This part holds a 1.9 kg battery down in a tracked robot, against bumps of about 35 N and if the machine tips over, and comes off when the battery is changed. The pack is 140 mm wide across the hull, with its top 111.5 mm above the floor; foam 8 mm thick goes on top and 4.5 mm at each side, and two M5 studs stand in the floor 90 mm either side of the pack's middle. Sockets on the pack's top begin 32.5 mm from its middle, lengthwise, and must stay free; the hull walls are 128 mm from the middle, and 100 are needed a year.

One bent strip over the pack, with a foot on each stud, needs only two nuts to release. It is 2 mm 5052 aluminium and 40 mm wide, which leaves 12.5 mm to the sockets. A 35 N push at the middle of the 149 mm top gives 35 x 149 / 4 / (40 x 2² / 6) = 49 MPa, well below yield.

The inside is 149 mm wide and 119.5 mm high, which is the pack plus its foam. The foam takes up the pack's tolerance, so the strap can be a fixed size.

Four bends add up their errors, so the stud holes are 6.6 mm for M5. A hole that sits 0.8 mm off its stud reaches 4.1 mm from the stud's axis, and the flats of an M5 nut only 4 mm, so a plain M5 washer, 10 mm across, must go under each nut. The feet are bent first, while the strip is still flat between them. They end 101.5 mm from the middle with 4 mm corner radii. Powder coating finishes the part.

The part in FreeCAD (millimetres):

```python
"""Battery strap."""

import FreeCAD as App
import Part
from FreeCAD import Vector

SIDES = (-1, 1)  # right, left
CLEAR = {3: 3.4, 4: 4.5, 5: 5.5, 6: 6.6, 8: 9}  # ISO 273 medium
SHEET = 2
BELT_T = 6
TREAD_H = 11
TRACK_T = BELT_T + TREAD_H
ROAD_D = 86
ROAD_Z = TRACK_T + ROAD_D / 2
HULL_Z = 48  # ground clearance
FLOOR_Z = HULL_Z + SHEET
TUBE = 20
BATTERY = (108, 140, 85)
LINER_T = 4.5
TRAY_Z = ROAD_Z + TUBE / 2  # underside of the tray that carries the pack, above the ground
BATTERY_Z = TRAY_Z + SHEET + LINER_T
FOAM = (40, 130, 8)  # as squeezed from 12
STRAP_W, STRAP_SPAN, STRAP_FOOT, STRAP_STUD_Y = 40, BATTERY[1] + 2 * LINER_T, 26, 90
STRAP_H = BATTERY_Z + BATTERY[2] + FOAM[2] - FLOOR_Z


def folded(points, thickness, radius):
    """Section of a bent sheet, from the corners of its middle line and the inside radius."""
    normal = Vector(1, 0, 0)
    middle = radius + thickness / 2
    first = normal.cross((points[1] - points[0]).normalize()) * (thickness / 2)
    last = normal.cross((points[-1] - points[-2]).normalize()) * (thickness / 2)
    faces = []
    for side in (-1, 1):
        edges = []
        start = points[0] + first * side
        for a, corner, b in zip(points, points[1:], points[2:]):
            d0, d1 = (corner - a).normalize(), (b - corner).normalize()
            centre = corner + (d1 - d0) * middle  # square bends
            r = middle - side * thickness / 2 * normal.dot(d0.cross(d1))
            p0, p2 = centre - d1 * r, centre + d0 * r
            p1 = centre + (d0 - d1).normalize() * r
            edges.append(Part.LineSegment(start, p0).toShape())
            edges.append(Part.Arc(p0, p1, p2).toShape())
            start = p2
        edges.append(Part.LineSegment(start, points[-1] + last * side).toShape())
        faces.append(edges)
    right, left = faces
    end = Part.LineSegment(points[-1] - last, points[-1] + last).toShape()
    begin = Part.LineSegment(points[0] + first, points[0] - first).toShape()
    return Part.Face(Part.Wire(right + [end] + left[::-1] + [begin]))


x, y, top = -STRAP_W / 2, (STRAP_SPAN + SHEET) / 2, STRAP_H + SHEET / 2
half = [Vector(x, y, top), Vector(x, y, SHEET / 2), Vector(x, y + STRAP_FOOT, SHEET / 2)]
section = folded([Vector(p.x, -p.y, p.z) for p in reversed(half)] + half, SHEET, SHEET)
strap = section.extrude(Vector(STRAP_W, 0, 0))
ends = [
    e for e in strap.Edges
    if abs(abs(e.CenterOfMass.y) - (y + STRAP_FOOT)) < 0.01 and abs(e.Length - SHEET) < 0.01
]
strap = strap.makeFillet(4, ends)
for side in SIDES:
    hole = Part.makeCylinder(CLEAR[6] / 2, SHEET + 2, Vector(0, side * STRAP_STUD_Y, -1))
    strap = strap.cut(hole)  # M5, wide for the four bends

result = strap
Part.show(result)
```
